Design the crank that shakes a heated vial table, 800 a year. The table, block and vials weigh about 0.6 kg and move on a circle of 1.5 mm radius at up to 750 rpm. The machine around it positions a fine needle, so the shaking must not reach the frame.

Heights are from the table's underside, upward positive. The motor stands below, its 4 mm shaft ending at -3 mm, with a flat 1.5 mm from the axis, facing the front. The table's ball bearing has a 4 mm bore and an inner ring 5.6 mm across, and reaches from -1 to +3 mm. It is lowered over the crank from above, when nothing can support its inner ring against a press.

The motor's plate ends at -11 mm, and the crank turns in a round pocket of 55 mm diameter. The bearing's surroundings get warm, but stay under 150 °C.

Unbalanced, 0.6 kg on a 1.5 mm radius at 750 rpm pulls on the frame with 5.6 N, turning round with the crank. So the crank carries a counterweight opposite its pin: a half disc of 26 mm radius and 9 mm height, 1.5 mm clear of the pocket. In brass it balances about 580 g. The same shape in aluminium would balance under 200 g, and there is no room for a larger one.

Brass also mills quickly, in three set-ups on a three-axis mill: from above, from below and, for the M3 hole, from the front. The body lies between -10.5 and -1.5 mm, clear of plate and table.

The pin is offset 1.5 mm to the front and is 3.98 mm across, so the bearing slips on and is fixed with retaining compound. A collar of 5.6 mm, 0.5 mm high, touches only the inner ring.

The shaft's bore is 4.05 mm and 8 mm deep, which leaves a 1 mm roof. An M3 hole from the front meets the shaft's flat.

The model, in CadQuery:

```python
"""Crank. The origin lies on the motor's axis, 3 mm above the table's underside, so heights here are 3 mm less than the brief's; the front is -Y."""

import cadquery as cq

THROW = 1.5
CRANK_Z = (-13.5, -4.5)
OVEN_WEIGHT_R = 26
CRANK_PINS = (4, 3.98)  # the second is this crank's, and slips into its bearing; the first, for a press fit, is not used here


def make_crank(weight=OVEN_WEIGHT_R, pin=CRANK_PINS[1]):
    """The pin carries the table's bearing; the half disc opposite balances the table and its block."""
    (low, top), hub = CRANK_Z, 6.5
    corner, neck = 3, 3.2
    body = (
        cq.Workplane("XY", origin=(0, 0, low))
        .moveTo(corner - hub, -hub)
        .lineTo(hub - corner, -hub)
        .tangentArcPoint((hub, corner - hub), relative=False)
        .lineTo(hub, -neck)
        .tangentArcPoint((hub + neck, 0), relative=False)
        .lineTo(weight, 0)
        .threePointArc((0, weight), (-weight, 0))
        .lineTo(-hub - neck, 0)
        .tangentArcPoint((-hub, -neck), relative=False)
        .lineTo(-hub, corner - hub)
        .tangentArcPoint((corner - hub, -hub), relative=False)
        .close()
        .extrude(top - low)
    )
    crankpin = (
        cq.Workplane("XY", origin=(0, -THROW, top))
        .circle(5.6 / 2)
        .extrude(0.5)
        .faces(">Z")
        .workplane()
        .circle(pin / 2)
        .extrude(-top - 0.5)
    )
    shaft_hole = cq.Workplane("XY", origin=(0, 0, low)).circle(4.05 / 2).extrude(8)
    screw_hole = cq.Workplane("XZ", origin=(0, -hub, low + 4)).circle(3 / 2).extrude(-hub)
    return body.union(crankpin).cut(shaft_hole).cut(screw_hole)


result = make_crank()
```
